Cover for the watertight tub of a robot mower, outdoors, IP25; 20,000 a year. Datum: rear axle, centreline, lawn (x, y, z).

- Tub: rim z 138, corners (-122, ±100), (-92, ±135), (215, ±135), (272, ±88), radius 22. Sponge ring on it. Screws 4.2 mm: (-132.5, ±45), (-62, ±145.5), (50, ±145.5), (128, ±145.5), (205, ±145.5), (250, ±120), (282.5, ±40).
- Height spindle: 20 mm at (188, 0). Drum top z 167.6, knob seat z 186. Ball plunger at radius 21, eight clicks.
- Rods: 6 mm at (188, ±60), tops z 167.5. Carrier stops at z 160.
- Stop buttons: 12 mm at (23, ±34), seat z 160.
- Four 10 mm keys, pitch 17, about (-21, -41). Display view 18 x 66 about (-21, 22).
- Sensor boards below (192, ±89).
- Floating shell: 14 mm pegs, tips z 165, at (150, ±89), (-95, ±80), stopped after 5 mm, 200 N. Rubber posts at (-52, ±120), z 161, and (166, ±154), z 141.

One moulding has to seal the tub, carry the console and stop the shell, so I make it in ABS, 3 mm thick, with every boss along the pull.

A flat flange presses the sponge, and a spigot 4 mm deep centres the lid in the tub. The roof lies at z 160 for the buttons. The drum and rods reach higher, so a dome 148 mm across rises to z 171 over them, with its underside 0.4 mm above the drum. Eight dimples there catch the ball. Two bosses hold the rod ends, and their faces at z 160 stop the carrier.

A neck guides the spindle in a 20.4 mm bore and has a groove for an O-ring at its top.

Each shell peg stands in a ring of 12 mm inner radius: 7 for the peg and 5 of float. The rings are 3 mm thick and overlap the pegs by 6 mm. Their drain slots lie at the outer side, away from where a bump ahead or astern lands the peg.

Ears on the flange carry the front posts.

CAD program (CadQuery, mm):

```python
"""Lid."""

import math
import cadquery as cq

WALL = 3  # shell, tub, lid and frame
DRAFT = 1
PILOT = {2.2: 1.7, 2.9: 2.3, 3.5: 2.7, 4.2: 3.3}  # cored holes for thread-forming screws
PASS = {2.9: 3.3, 3.5: 4, 4: 4.5, 4.2: 4.8}  # holes that screws pass through
BOSS = {2.2: 4.6, 2.9: 6.4, 3.5: 7.4, 4.2: 8.6}
CUT_X = 188  # knob, height screw and cutter share this axis
BAR_X = 23
PLUNGER_Y = 34
TUB = [(-122, 100), (-92, 135), (215, 135), (272, 88)]  # half the outer wall, at the rim
TUB_CORNER = 22
RIM_TOP = 138
FLANGE_OUT = 7
LID_SCREWS = [(-132.5, 45), (-62, 145.5), (50, 145.5), (128, 145.5), (205, 145.5), (250.2, 119.6), (282.5, 40)]
LID_Z, DOME_Z, DOME_R, NECK_Z = 160, 171, 74, 186
POST_D = 15
POST_STUD = 10
POST_EAR_W = 40
POST_REAR, POST_FRONT = (-52, 120), (166, 154)
MAGNET_AT = (150, 89)
REAR_PEG_AT = (-95, 80)
PEG_D = 14
FLOAT, FLOAT_RING_H = 5, 11  # a ring of the lid stops each peg after so much, any way
PANEL_HOLE = 12.2
SENSOR_LEAD_D = 3.5
LID_FORK_X, LID_FORK_Z = (110, 66), 143  # keep the sensor leads up under the lid
PCB = 1.6
KEY_AT = (-21, -57, 149.4)
KEY_HOLES = (50, 32, 2, 3)
KEYS_Y = 16
KEY_PITCH = 17
KEY_D = 10
SENSOR_AT = (192, 89, 151)
SENSOR_HOLES = (56, 0, 2, 1)
LCD_AT, LCD_HOLES, LCD_VIEW, PANE = (-21, 22, 149.2), (31, 75, 2, 2), (18, 66), (26, 74, 1)
STROKE = 40
CLICKS = 8
SPINDLE_D = 20
DETENT_R = 21
ROD_R = 60
ROD_D = 6
EAR_Z = (125, 140)
LID_UNDER = LID_Z - WALL
POST_REAR_Z = LID_Z + 1


def lean(height, angle=DRAFT):
    return abs(height) * math.tan(math.radians(angle))


def grid(dx, dy, nx, ny, at=(0, 0)):
    return [(at[0] + dx * (i - (nx - 1) / 2), at[1] + dy * (j - (ny - 1) / 2)) for i in range(nx) for j in range(ny)]


def pairs(*points):
    """Each point on the left, and its twin on the right."""
    return [(x, side * y) for x, y in points for side in (1, -1)]


def whole(half):
    """An outline, clockwise from above, from its left half."""
    return half + [(x, -y) for x, y in reversed(half) if y]


def oblong(length, width, at=(0, 0)):
    return [(at[0] + i * length / 2, at[1] + j * width / 2) for i, j in ((-1, 1), (1, 1), (1, -1), (-1, -1))]


def grown(points, by):
    """A clockwise outline moved outward, with mitred corners."""
    out = []
    corners = [cq.Vector(x, y, 0) for x, y in points]
    for k, point in enumerate(corners):
        before = (point - corners[k - 1]).normalized()
        after = (corners[(k + 1) % len(corners)] - point).normalized()
        way = (before + after) * (by / (1 + before.dot(after)))
        out.append((point.x - way.y, point.y + way.x))
    return out


def level(points, z, corner=0):
    wire = cq.Wire.makePolygon([cq.Vector(x, y, z) for x, y in points], close=True)
    return wire.fillet2D(corner, wire.Vertices()) if corner else wire


def turned(*profile):
    """A solid of revolution about Z from its radii and heights."""
    return cq.Workplane("XZ").polyline(profile).close().revolve(360, (0, 0, 0), (0, 1, 0))


def drafted(points, root, tip, corner=0, grow=0, draft=DRAFT):
    """An outline, grown by grow, from the height root to the height tip, narrowing as it goes."""
    wires = [
        level(grown(points, by), z, corner and corner + by)
        for z, by in ((root, grow), (tip, grow - lean(tip - root, draft)))
    ]
    return cq.Workplane(obj=cq.Solid.makeLoft(wires, True))


def boss(d, root, tip, draft=DRAFT):
    """A round boss, d across at its tip and thicker toward its root."""
    return turned((0, root), (d / 2 + lean(tip - root, draft), root), (d / 2, tip), (0, tip))


def bore(d, mouth, end, draft=0):
    """A cored hole, d across at its far end."""
    return boss(d, mouth, end, draft)


def rib(length, width, root, tip):
    """A drafted rib, length by width at its tip."""
    return drafted(oblong(length, width), root, tip, grow=lean(tip - root, 0.6), draft=0.6)


def placed(part, places):
    """A copy of the part at each place."""
    return cq.Workplane("XY").pushPoints(places).eachpoint(lambda at: part.val().moved(at), True)


def key_places():
    return grid(KEY_PITCH, KEY_PITCH, 2, 2, (KEY_AT[0], KEY_AT[1] + KEYS_Y))


def make_lid():
    rim, top, under, dome = RIM_TOP, RIM_TOP + WALL, LID_UNDER, DOME_Z - WALL
    lid = drafted(whole(TUB), rim, top, TUB_CORNER, FLANGE_OUT)
    lid = lid.union(placed(boss(11, rim, top), pairs(*LID_SCREWS)))
    for side in (1, -1):
        lid = lid.union(drafted(oblong(POST_EAR_W, 30, (POST_FRONT[0], side * (POST_FRONT[1] - 5.5))), rim, top, 9))  # ears for the front posts
    lid = lid.union(drafted(whole(TUB), top, LID_Z, TUB_CORNER, -2.7, 2))
    lid = lid.faces(">Z").edges().fillet(5)
    lid = lid.union(drafted(whole(TUB), rim, rim - 4, TUB_CORNER, -WALL - 0.3, 4))  # spigot into the tub
    lid = lid.union(
        turned(
            (0, under),
            (DOME_R, under),
            (DOME_R - 0.5, DOME_Z - 2),
            (DOME_R - 2.5, DOME_Z),
            (SPINDLE_D / 2 + 3.9, DOME_Z),
            (SPINDLE_D / 2 + 3.7, NECK_Z),
            (0, NECK_Z),
        ).translate((CUT_X, 0, 0))
    )
    room = drafted(whole(TUB), rim - 4, under, TUB_CORNER, -5.45, 2).faces(">Z").edges().fillet(2)
    lid = lid.cut(room)

    hole, gland = SPINDLE_D / 2 + 0.2, SPINDLE_D / 2 + 1.55
    lid = lid.cut(
        turned(
            (0, under),
            (DOME_R - WALL, under),
            (DOME_R - WALL - 0.4, dome),
            (hole + 0.8, dome),
            (hole + 0.15, dome + 1),
            (hole, NECK_Z - 2.7),
            (gland, NECK_Z - 2.7),
            (gland + 0.05, NECK_Z),
            (0, NECK_Z),
        ).translate((CUT_X, 0, 0))
    )
    rods = pairs((CUT_X, ROD_R))
    rod_hole = turned(
        (0, dome),
        (ROD_D / 2 + 0.08, dome),
        (ROD_D / 2 + 0.15, dome - 7.2),
        (ROD_D / 2 + 0.8, dome - 8),
        (0, dome - 8),
    )
    lid = lid.union(placed(boss(ROD_D + 4.6, dome, EAR_Z[1] + STROKE / 2), rods)).cut(placed(rod_hole, rods))
    dimple = bore(0.4, dome, dome + 1.12, 55)  # a dimple for each click
    lid = lid.cut(
        cq.Workplane("XY", origin=(CUT_X, 0, 0))
        .polarArray(DETENT_R, 0, 360, CLICKS)
        .eachpoint(lambda at: dimple.val().moved(at), True)
    )

    lid = lid.union(placed(rib(1.8, 254, under, under - 7), [(48, 0), (84, 0)]))
    jaw = SENSOR_LEAD_D / 2 + 0.8
    lid = lid.union(
        placed(
            rib(6, 1.6, under, LID_FORK_Z),
            [(x, y + j) for x, y in pairs((LID_FORK_X[0], SENSOR_AT[1])) for j in (-jaw, jaw)],
        )
    )
    lid = lid.union(
        placed(
            rib(1.6, 6, under, LID_FORK_Z),
            [(x + j, y) for x, y in pairs((LID_FORK_X[1], 30)) for j in (-jaw, jaw)],
        )
    )

    r, high = PEG_D / 2 + FLOAT, LID_Z + FLOAT_RING_H
    ring = turned((r - 0.1, LID_Z), (r + WALL, LID_Z), (r + WALL - 0.2, high), (r + 0.7, high), (r + 0.1, high - 1))
    lid = lid.union(placed(ring, pairs(MAGNET_AT, REAR_PEG_AT)))  # the shell's stops
    # each drains at its outer side, so that it is whole where a bump ahead or astern lands the peg
    drains = pairs(*((x, y + r + WALL / 2) for x, y in (MAGNET_AT, REAR_PEG_AT)))
    lid = lid.cut(placed(drafted(oblong(3, 6), high + 1, LID_Z), drains))

    posts = pairs(POST_REAR)
    lid = (
        lid.union(placed(boss(POST_D, LID_Z, POST_REAR_Z, 10), posts))
        .union(placed(boss(10, under, POST_REAR_Z - POST_STUD - 3.5), posts))
        .cut(placed(bore(5, POST_REAR_Z, POST_REAR_Z - POST_STUD - 1), posts))
    )
    for places, screw, seat in (
        (grid(*KEY_HOLES, KEY_AT), 2.9, KEY_AT[2] + PCB),
        (grid(*LCD_HOLES, LCD_AT), 2.2, LCD_AT[2]),
        (pairs(*grid(*SENSOR_HOLES, SENSOR_AT)), 2.9, SENSOR_AT[2]),
    ):
        lid = lid.union(placed(boss(BOSS[screw], under, seat), places))
        lid = lid.cut(placed(bore(PILOT[screw], seat, under + 1), places))

    lid = lid.cut(drafted(oblong(*PANE[:2], LCD_AT), LID_Z, LID_Z - PANE[2], 2, 0.3, 3))
    lid = lid.cut(drafted(oblong(*LCD_VIEW, LCD_AT), LID_Z, under, 1, draft=3))
    lid = lid.cut(placed(bore(KEY_D + 0.6, LID_Z, under, 3), key_places()))
    lid = lid.cut(placed(bore(PANEL_HOLE, LID_Z, under), pairs((BAR_X, PLUNGER_Y))))
    lid = lid.cut(placed(bore(PASS[4.2], top, rim), pairs(*LID_SCREWS)))
    lid = lid.cut(placed(bore(PASS[4], top, rim), pairs(POST_FRONT)))
    return lid


result = make_lid()
```
